A hardworking joint on an air cylinder's rod needs a spacer. The steel rod, 24.94 mm across, steps down to an M22 x 1.5 end that is 14 mm long from tip to shoulder, the last 3 mm being a thread relief. An aluminium block of 52 mm diameter screws onto it with 8 mm of thread, and the rod's tip must stand 1 mm out of that thread. The spacer fills what is left between shoulder and block, and passes on a push of up to 2,916 N. The bore around it is 59 mm, the air is that of a welding shop, and we build 300 a year.

The rod's shoulder is a narrow step. Between the chamfers only about 60 mm² bears, so the push alone gives 2,916 / 60 = 49 MPa, with the tightening force on top. Against the aluminium block that edge would slowly sink in and the joint would loosen. A steel ring takes the narrow contact and spreads it over the block's face. Through 5 mm of steel the load widens at about 45°, from 24 to 34 mm across, so some 510 mm² of the block carries it and the push gives about 6 MPa there.

The thickness is what the thread leaves: 14 − 8 − 1 = 5 mm. This also bridges the 3 mm relief. The bore is 22.1 mm, to slip over the thread, with 0.2 mm chamfers that keep the bearing face wide. The outside is 52 mm, flush with the block.

It is turned from C45 bar, and nickel plated against rust.

The part in FreeCAD (millimetres):

```python
"""Thrust ring."""

import FreeCAD as App
import Part
from FreeCAD import Vector

EDGE = 0.5  # chamfers
RING_L = 5

DISC_D = 52
ROD_THREAD = 22


def rims(shape, d):
    """The circular edges of diameter d."""
    return [e for e in shape.Edges if isinstance(e.Curve, Part.Circle) and abs(2 * e.Curve.Radius - d) < 1e-4]


bore_d = ROD_THREAD + 0.1

ring = Part.makeCylinder(DISC_D / 2, RING_L)
ring = ring.cut(Part.makeCylinder(bore_d / 2, RING_L + 2, Vector(0, 0, -1)))
ring = ring.makeChamfer(EDGE, rims(ring, DISC_D))
ring = ring.makeChamfer(0.2, rims(ring, bore_d))

result = ring
Part.show(result)
```
